Inside a rising-cage terminal, a fixed conductor takes the current from the clamped wire to a soldered lead. Millimetres from the screw's axis; y points out towards the wire, z forward, and z 0 is where the screw's tip rests.
- Current 1 A. Screw and wire squeeze it from both sides with about 1,100 N.
- The cage round it is 4.68 wide inside and 5 long, and moves along z. Its roof comes no nearer than z 0.4.
- Seats in the housing at z -1.21: outside, a recess 4.66 wide that ends at y 4.18, with an opening 3.31 wide in its middle; inside, a wall from y -2.73 to -4.27 with a notch 3.36 wide.
- The lead, 0.2 mm² stranded, is hooked in and soldered beyond that wall, near z 6.
- A finger of the cover at z 9.1, y -5 to -6, must keep the part from lifting.

Soldering and a lasting contact under a screw point to tinned brass, stamped from 1.21 mm strip so that it fills the height between seats and screw.

The blade is 4.3 mm wide. It passes through the cage with 0.19 mm a side and rests at its tip on both edges of the outer seat, which are 3.31 mm apart. A neck 3 mm wide lies in the wall's notch. Held at both ends, the blade stays put while the cage moves.

Beyond the wall the strip bends up into a leg 8.8 mm high, 0.3 mm short of the cover's finger. The inner bend radius is 1 mm, near one thickness, which soft brass takes without cracking.

A 1.2 mm hole in the leg holds the lead for soldering. Beside it (3 - 1.2) x 1.21 = 2.2 mm² remain, less than 0.5 A/mm².

The part in FreeCAD (millimetres):

```python
"""Contact tongue. The blade that the wire is pressed against, and its solder leg."""

import math

import FreeCAD as App
import Part
from FreeCAD import Vector

terminal_y = 33.7
cage_l = 5
cage_t = 0.91
cage_r = 0.5
strip = 1.21
tongue_w = 4.3
tongue_r = 1
leg_w = 3
leg_y = 27.6
leg_h = 8.8
solder_hole_d, solder_hole_z = 1.2, 6.4
tongue_tip = cage_l / 2 + cage_r + cage_t
tongue_heel, leg_back = -cage_l / 2 - 0.1, leg_y - terminal_y

# side profile of the bent strip
x = -leg_w / 2
leg_front = leg_back + strip
bend_y, bend_z = leg_front + tongue_r, tongue_r
inner_mid = tongue_r * math.sqrt(0.5)
outer_mid = (tongue_r + strip) * math.sqrt(0.5)

tip_top = Vector(x, tongue_tip, 0)
inner_start = Vector(x, bend_y, 0)
inner_end = Vector(x, leg_front, bend_z)
leg_top_front = Vector(x, leg_front, leg_h)
leg_top_back = Vector(x, leg_back, leg_h)
outer_start = Vector(x, leg_back, bend_z)
outer_end = Vector(x, bend_y, -strip)
tip_bottom = Vector(x, tongue_tip, -strip)

profile = Part.Wire([
    Part.LineSegment(tip_top, inner_start).toShape(),
    Part.Arc(inner_start, Vector(x, bend_y - inner_mid, bend_z - inner_mid), inner_end).toShape(),
    Part.LineSegment(inner_end, leg_top_front).toShape(),
    Part.LineSegment(leg_top_front, leg_top_back).toShape(),
    Part.LineSegment(leg_top_back, outer_start).toShape(),
    Part.Arc(outer_start, Vector(x, bend_y - outer_mid, bend_z - outer_mid), outer_end).toShape(),
    Part.LineSegment(outer_end, tip_bottom).toShape(),
    Part.LineSegment(tip_bottom, tip_top).toShape(),
])
leg = Part.Face(profile).extrude(Vector(leg_w, 0, 0))

blade = Part.makeBox(tongue_w, tongue_tip - tongue_heel, strip,
                     Vector(-tongue_w / 2, tongue_heel, -strip))
tongue = leg.fuse(blade).removeSplitter()

solder_hole = Part.makeCylinder(solder_hole_d / 2, 4 * strip,
                                Vector(0, leg_back - 2 * strip, solder_hole_z), Vector(0, 1, 0))
tongue = tongue.cut(solder_hole)

result = tongue
Part.show(result)
```
